Pallets with flanged steel wheels roll out of a laser cutter onto a loading station. This is the rail under one row of wheels there.

- Four cross tubes carry it: 100 mm wide, tops 350 mm over the floor, 1000 mm apart between centres.
- The wheels must run 420 mm over the floor.
- Wheel: tread 33 mm wide beside the flange, with a 1 mm chamfer at its outer edge. The flange needs 2 mm of play.
- The machine's own rail begins 318 mm beyond the centre of the last tube. Wheels cross this joint at 0.44 m/s.
- Load: 2.8 kN a wheel, as if only half of the pallet's eight wheels bore.
- Indoors, with dust and slag.
- 400 a year.

Tube tops and running height leave 70 mm, which one flat bar on edge fills without packing. S235 bar of 30 x 70 mm is sawn to 3347 mm, welded to the tubes and painted.

The 30 mm width is what the wheel can use: a 33 mm tread less 2 mm of play and the 1 mm chamfer.

Midway between tubes a wheel makes 2.8 x 1000/4 = 700 N m. On 30 x 70²/6 = 24,500 mm³ that is 29 MPa, with a sag of about 0.3 mm. The rear end stands out 267 mm from the last tube's edge, so that only a 1 mm gap is left before the next rail. There the stress is 31 MPa. A tube on its side would need a thick wall under the wheel's line contact; the solid bar does not.

The model, in build123d:

```python
"""Station lower track.

x = 0 and z = 0 are the middle of the bar's section, 385 mm over the floor.
y runs toward the machine; the last tube's centre is at y = -320.
"""

from build123d import *

STATION_Y = (-3480, -3)
STATION_FEET_Y = [-3320 + 1000 * k for k in range(4)]
BED_UNDER = 150
CROSS_H = 200
CROSS_TOP = BED_UNDER + CROSS_H
LOWER_TRACK_X, LOWER_TRACK_Z = (787, 817), (CROSS_TOP, 420)  # the tracks of bed and station are set to one gauge bar


def both(half):
    return (-half, half)


def mid(span):
    return (span[0] + span[1]) / 2


def size(span):
    return abs(span[1] - span[0])


def block(x, y, z, mode=Mode.ADD):
    with Locations((mid(x), mid(y), mid(z))):
        Box(size(x), size(y), size(z), mode=mode)


with BuildPart() as p:
    block(both(size(LOWER_TRACK_X) / 2), (STATION_FEET_Y[0] - 30, STATION_Y[1]), both(size(LOWER_TRACK_Z) / 2))

result = p.part
```
